A fitter checks the height of a robot's wrist with a level line, and needs a scale on the wrist's side that reads 20 mm up and down from zero in steps of 5 mm. It goes on a cast, painted wall, 72 mm high, with two M4 threads 18 mm above and below the zero line; raised bosses limit the room to 34 mm in front of the threads and 52 mm behind them. The scale must stay legible through dust, splashes and wiping, and 300 are needed a year.

Marks that must survive wiping have to be cut in, not printed. The scale is a 2 mm steel plate with nine lines engraved 0.3 mm deep and 0.16 mm wide, at 5 mm spacing. The zero line is 14 mm long and the others 8 mm, so zero is found at a glance.

The plate is 54 x 60 mm. That stays within the 72 mm wall and, at 27 mm each side of the screws, between the bosses. Two 4.5 mm holes lie on its centre line, clear of the marks, which start 2 mm from the rear edge.

The laser engraves the lines and cuts the outline in one set-up, so scale and holes agree. Deburring and zinc plating follow; the thin plating leaves the grooves open, where paint would fill them.

The model, in CadQuery:

```python
"""Sync plate."""

import cadquery as cq

CLEAR = {3: 3.4, 4: 4.5, 5: 5.5, 6: 6.6, 8: 9, 10: 11, 12: 13.5, 16: 17.5, 20: 22}
SYNC_SCREWS = [(0, -18), (0, 18)]

SYNC_TICKS = [((-25, y), (-11 if y == 0 else -17, y)) for y in range(-20, 21, 5)]

plate = (
    cq.Workplane("XY")
    .box(54, 60, 2, centered=(True, True, False))
    .edges("|Z")
    .fillet(3)
    .faces(">Z")
    .workplane(origin=(0, 0, 2))
    .pushPoints(SYNC_SCREWS)
    .hole(CLEAR[4])
)

for (x0, y), (x1, _) in SYNC_TICKS:
    tick = (
        cq.Workplane("XY", origin=(0, 0, 2))
        .center((x0 + x1) / 2, y)
        .rect(x1 - x0, 2 * 0.08)
        .extrude(-0.3)
    )
    plate = plate.cut(tick)

result = plate
```
